One of eight side panels that close a multicopter's body between its arms. This one lets the battery's plug be pulled from outside. Seven plain panels per craft fill the other bays.

Datum: body's centre, arm axes at z 0, panel facing +x; mm.

- Arms 25 across at ±22.5°
- Decks r 166: upper one's top at z 20, lower one's underside at z −20, with an M3 screw from below at r 157
- Canopy's inside: sphere R 173, then a 57 radius up to a flat at z 100; over the middle of each bay its lower edge arches up to z 88, clear of socket and leads; a strip of foam tape 3 thick, squeezed to 2, seals it to the panel near z 91
- Socket body 38 × 18, round-ended, centred at z 33, mouth at r 170
- Two 8 mm battery leads at y ±4.5, z 83, laid in from above with the canopy off
- Removable with the decks in place
- Sun, rain, pesticide mist
- 200 a year

Eight panels a craft make 1,600 a year, enough for one injection mould if all share it. So this is a plain panel with two openings routed afterwards. ASA stands sun and rain.

The 2 mm wall follows the canopy at 171 mm outside radius, which leaves the 2 mm for the tape. Each side edge stops 0.5 mm short of the arm's centre plane and has half of a 27 mm hole, so two neighbours close round an arm.

Two tabs lie over the upper deck with 0.5 mm of play. A lip goes under the lower deck, where its screw slot is open toward the middle: the panel slides in radially, and one screw holds it. Tabs and lip taper by 0.6° for the mould.

The socket's opening is 40 × 20 mm, 1 mm clear all round. A notch 19 mm wide runs from the top edge out to r 151. The leads are laid into it, so the plug need not be threaded through a hole.

As drawn, the notch lets rain and mist in past the leads: it takes away 19 mm of the wall that the tape seals on, and reaches 4 mm farther out than the canopy's edge above it, which is at r 147. A plug of closed-cell EPDM foam, slit for the two leads and grooved at its sides to grip the wall, must fill the notch up to the tape.

CAD program (CadQuery, mm):

```python
"""Plug panel. A side panel with an opening for the battery's socket, and a notch into which the pack's leads are laid"""

import math
import cadquery as cq

ARMS = 8
SECTOR = 360 / ARMS
CLEAR = {2.5: 2.9, 3: 3.4, 4: 4.5}
PLATE_T = 2
PLATE_GAP = 36
INNER_Z = PLATE_GAP / 2
OUTER_Z = INNER_Z + PLATE_T
RIM_POST_R = 157  # standoffs between the arms
BODY_R = 176
SHOULDER_R = 60
TOP_Z = 103
PANEL_SKIN = 2
PANEL_INSET, PANEL_TOP_Z, PANEL_TOP_R, PANEL_SEAM, NOTCH_D = 5, 93, 131, 1, 27
LIP_T, LIP_W, LIP_R, TAB_W, TAB_Y, TAB_R, TAB_PLAY = 2, 20, 150, 10, 32, 156, 0.5
PANEL_DRAFT = 0.6  # of lip and tabs
MAIN_BODY = (38, 18)
HOLDER = (62, 26, 8)
MAIN_Z = OUTER_Z + HOLDER[1] / 2
MAIN_LEAD_Y = 4.5
MAIN_PLAY = 1
LEAD_NOTCH_R = 151
LEAD_NOTCH_CORNER = 5
MAIN_D = 8


def tan(angle):
    return math.tan(math.radians(angle))


def turned(section):
    """A half section in the XZ plane, revolved about z, with its seam at -x."""
    return section.revolve(360, (0, 0, 0), (0, 1, 0)).rotate((0, 0, 0), (0, 0, 1), 180)


def dome(inset):
    """All that lies inset or more inside the canopy's outer face."""
    side, shoulder = BODY_R - inset, SHOULDER_R - inset
    centre_z = TOP_Z - SHOULDER_R
    centre_r = math.sqrt((BODY_R - SHOULDER_R) ** 2 - centre_z ** 2)
    blend = math.atan2(centre_z, centre_r)
    middle = (blend + math.pi / 2) / 2  # of the crown's arc
    r, z = side * math.cos(blend), side * math.sin(blend)
    return turned(
        cq.Workplane("XZ")
        .moveTo(0, -z)
        .lineTo(r, -z)
        .threePointArc((side, 0), (r, z))
        .threePointArc(
            (centre_r + shoulder * math.cos(middle), centre_z + shoulder * math.sin(middle)),
            (centre_r, TOP_Z - inset),
        )
        .lineTo(0, TOP_Z - inset)
        .close()
    )


PANEL_BOTTOM_Z = -OUTER_Z - LIP_T


def panel_ledge(tip, low, width, y):
    """A tongue that reaches in from a panel's wall, thinner and narrower toward its tip."""
    rise = (BODY_R - tip) * tan(PANEL_DRAFT)
    return (
        cq.Workplane("YZ", origin=(tip, y, low + LIP_T / 2))
        .rect(width, LIP_T - 2 * rise)
        .workplane(offset=BODY_R - tip)
        .rect(width + 2 * rise, LIP_T)
        .loft(combine=True)
        .intersect(dome(PANEL_INSET + PANEL_SKIN / 2))
    )


def make_side_panel():
    """Faces +x. Its lip is screwed under the lower plate, and two tabs lie over the top plate."""
    band = turned(
        cq.Workplane("XZ")
        .polyline([
            (0, PANEL_BOTTOM_Z - 1),
            (BODY_R, PANEL_BOTTOM_Z - 1),
            *[(r, PANEL_TOP_Z + (r - PANEL_TOP_R) * tan(3 * PANEL_DRAFT)) for r in (BODY_R, 0)],
        ])
        .close()
    )
    # the panel's sector, less half a seam on each side
    apex = PANEL_SEAM / 2 / math.sin(math.radians(SECTOR / 2))
    half_width = (BODY_R - apex) * tan(SECTOR / 2)
    sector = (
        cq.Workplane("XY")
        .polyline([(apex, 0), (BODY_R, -half_width), (BODY_R, half_width)])
        .close()
        .extrude(2 * TOP_Z, both=True)
    )
    panel = dome(PANEL_INSET).cut(dome(PANEL_INSET + PANEL_SKIN)).intersect(band).intersect(sector)

    for side in (1, -1):
        arm_notch = (
            cq.Workplane("YZ")
            .circle(NOTCH_D / 2)
            .extrude(BODY_R)
            .rotate((0, 0, 0), (0, 0, 1), side * SECTOR / 2)
        )
        panel = panel.cut(arm_notch)
        panel = panel.union(panel_ledge(TAB_R, OUTER_Z + TAB_PLAY, TAB_W, side * TAB_Y))
    panel = panel.union(panel_ledge(LIP_R, PANEL_BOTTOM_Z, LIP_W, 0))

    # the screw's slot, which opens toward the lip's tip
    screw_r = CLEAR[3] / 2
    mouth_x = LIP_R - 1
    mouth_y = screw_r + (RIM_POST_R - mouth_x) * tan(2 * PANEL_DRAFT)
    screw_slot = (
        cq.Workplane("XY", origin=(0, 0, PANEL_BOTTOM_Z))
        .moveTo(RIM_POST_R, -screw_r)
        .threePointArc((RIM_POST_R + screw_r, 0), (RIM_POST_R, screw_r))
        .lineTo(mouth_x, mouth_y)
        .lineTo(mouth_x, -mouth_y)
        .close()
        .extrude(2 * LIP_T, both=True)
    )
    return panel.cut(screw_slot)


PLUG_SLOT = tuple(size + 2 * MAIN_PLAY for size in MAIN_BODY)
LEAD_NOTCH_W = 2 * MAIN_LEAD_Y + MAIN_D + 2 * MAIN_PLAY

plug_opening = cq.Workplane("YZ", origin=(0, 0, MAIN_Z)).slot2D(*PLUG_SLOT).extrude(BODY_R)
lead_notch = (
    cq.Workplane("XY", origin=(0, 0, MAIN_Z))
    .box(LEAD_NOTCH_R, LEAD_NOTCH_W, TOP_Z - MAIN_Z, centered=(False, True, False))
    .edges("|Z")
    .fillet(LEAD_NOTCH_CORNER)
)

result = make_side_panel().cut(plug_opening).cut(lead_notch)
```
